- Job: carry a 15 mm miniature guide rail above an open well in a machined base.
- Datum: base front face y 0, centreline x 0, seat plane z 0.
- Seats at z 0: a front ledge up to y 18, and two channel walls from y 128 rearward. Between them is open well.
- Base threads M3 at (±10.5, 14) and (±10.5, 170). A 3 mm dowel at (0, 14) stands 2.5 mm proud. At y 128 the channel's end wall has a notch 9.5 mm wide, centred on x 0.
- Rail: underside at z 3.5, from y 12 to 165, M3 screws at y 30, 70, 110 and 150, reaching 6.5 mm below the rail.
- An actuator tube runs below, its top at z -6.5. Two legs of the slide pass at x ±16.1.
- Load: 2.5 N m pitching moment from the slide in a jam.
- Wet laboratory use; 10 a year.

The bearer must bridge 110 mm of open well, yet only 3.5 mm lie between seat and rail. That is too thin for the rail screws' 6.5 mm of thread. A rib 9.4 mm wide and 5 mm deep hangs below the plate: it gives 8.5 mm for the threads and stiffens the span. It clears the actuator tube by 1.5 mm.

At a screw hole, rib and plate above it have a section modulus of 6.4 x 8.5² / 6 = 77 mm³. So 2.5 N m gives about 32 MPa even without the rail's help, which 6061 bears easily.

The rib also fits the base's notch with 0.1 mm of play. With the front dowel it sets the rail's direction. On top, two kerbs 0.5 mm high hold the rail in a 15.05 mm groove. The plate is 19 mm wide and widens to 28 mm only at the end screws, 2.1 mm clear of the passing legs. It is milled from both sides.

CAD program (FreeCAD, mm):

```python
"""Rail bearer."""

import math
import FreeCAD as App
import Part
from FreeCAD import Vector

CLEARANCE = {2: 2.4, 2.5: 2.9, 3: 3.4, 4: 4.5, 5: 5.5}
SLIP = 0.02  # a locating seat is made this much over size
DOWEL_D = 3
ROD_NOTCH = 9.5
BEARER_BOSS_X = 14
RAIL_W = 15
RAIL_PITCH = 40
RAIL_END = 15
RAIL_Y, RAIL_L = 12, 153
RAIL_HOLES = [RAIL_Y + RAIL_L - RAIL_END - k * RAIL_PITCH for k in range(4)]
BEARER_W, BEARER_T, BEARER_Y0, BEARER_Y1, BEARER_EAR, BEARER_KERB, BEARER_RIB_H = 19, 3.5, 10.5, 175, 10, 0.5, 5
BEARER_RIB_W, BEARER_RIB_Y = ROD_NOTCH - 0.1, 19
BEARER_SCREWS = [(x, y) for y in (14, BEARER_Y1 - BEARER_EAR / 2) for x in (-10.5, 10.5)]
BEARER_DOWEL = (0, 14)


def outline(corners, z=0):
    """A face at height z from corners (x, y, radius)."""
    arcs = []
    for k, (x, y, r) in enumerate(corners):
        here = Vector(x, y, z)
        back, on = [(Vector(*corners[(k + step) % len(corners)][:2], z) - here).normalize() for step in (-1, 1)]
        half = back.getAngle(on) / 2
        middle = here + (back + on).normalize() * (r / math.sin(half) - r)
        arcs.append((here + back * (r / math.tan(half)), middle, here + on * (r / math.tan(half))))
    edges = []
    for (start, middle, end), (following, _, _) in zip(arcs, arcs[1:] + arcs[:1]):
        edges.append(Part.Arc(start, middle, end).toShape())
        edges.append(Part.LineSegment(end, following).toShape())
    return Part.Face(Part.Wire(edges))


def both_sides(half):
    """The corners of a symmetric outline from those of its right half."""
    return half + [(-x, *rest) for x, *rest in reversed(half)]


def hole(x, y, radius):
    """A cutter right through the bearer at (x, y)."""
    return Part.makeCylinder(radius, BEARER_RIB_H + BEARER_T + BEARER_KERB + 2, Vector(x, y, -BEARER_RIB_H - 1))


ear, waist = BEARER_BOSS_X, BEARER_W / 2
front, rear = BEARER_Y0 + BEARER_EAR - 2, BEARER_Y1 - BEARER_EAR + 1
half = [(ear, BEARER_Y0, 1), (ear, front, 1), (waist, front + ear - waist, 6), (waist, rear - ear + waist, 6), (ear, rear, 1), (ear, BEARER_Y1, 1)]
bearer = outline(both_sides(half)).extrude(Vector(0, 0, BEARER_T + BEARER_KERB))

# The rail lies between two kerbs; the rib centres the bearer in the channel's notch
rail_w = RAIL_W + 0.05
bearer = bearer.cut(Part.makeBox(rail_w, BEARER_Y1 + 1, BEARER_KERB + 1, Vector(-rail_w / 2, 0, BEARER_T)))
rib_half = [(BEARER_RIB_W / 2, BEARER_RIB_Y, 3), (BEARER_RIB_W / 2, rear, 3)]
rib = outline(both_sides(rib_half), -BEARER_RIB_H).extrude(Vector(0, 0, BEARER_RIB_H))
bearer = bearer.fuse(rib).removeSplitter()

holes = [hole(x, y, CLEARANCE[3] / 2) for x, y in BEARER_SCREWS]
holes.append(hole(*BEARER_DOWEL, (DOWEL_D + SLIP) / 2))
holes += [hole(0, y, 3 / 2) for y in RAIL_HOLES]
bearer = bearer.cut(holes)

result = bearer
Part.show(result)
```
